The tailstock of a positioner stands on a square steel column, 300 mm outside with 8 mm walls, and this part closes the column and carries the bearing housing. Taking the column's axis as datum, the housing's foot, 104 × 240 mm, is centred 80 mm toward the work and held by four M12 screws, 72 mm apart along the turning axis and 204 mm apart across it, which first pass through 26 mm of foot and shim. It bears 4,700 N downward and must end up parallel to the column's foot after welding. Twelve are needed a year.

Even 80 mm off centre, the housing's foot lies wholly inside the column's opening, so its load falls between the walls and the lid has to bridge them. Treated as a strip 240 mm wide over the 284 mm opening, the bending moment is 4,700 × 62 × 222 / 284 = 228,000 Nmm. At 20 mm thick that is 14 MPa.

The thickness is really set by the threads. An M12 × 45 screw has 19 mm left after foot and shim, and the plate takes all of it. All four holes open into the hollow column, so they go straight through.

I laser-cut the plate from 25 mm S235, 340 mm square with 10 mm corners. That leaves a 20 mm ledge round the column for the weld. The top is faced parallel to the column's foot after welding, which brings the plate down to 20 mm, then drilled and tapped, so weld distortion does not tilt the bearing.

CAD program (CadQuery, mm):

```python
"""Column top."""

import cadquery as cq


def grid(xs, ys):
    return [(x, y) for x in xs for y in ys]


def pair(half, middle=0):
    return middle - half, middle + half


def shifted(points, dx, dy=0):
    return [(x + dx, y + dy) for x, y in points]


EDGE_BREAK = 0.3  # on cut edges that a hand meets
COLUMN_X = 3690
COLUMN_LID = (340, 340, 20)
TAIL_X = 3610
TAIL_BOLTS = grid(pair(36), pair(102))

result = (
    cq.Workplane("XY")
    .box(*COLUMN_LID, centered=(True, True, False))
    .edges("|Z")
    .fillet(10)
    .faces("<Z or >Z")
    .edges()
    .chamfer(EDGE_BREAK)
    .faces(">Z")
    .workplane(origin=(0, 0, COLUMN_LID[2]))
    .pushPoints(shifted(TAIL_BOLTS, TAIL_X - COLUMN_X))
    .hole(12)
)
```
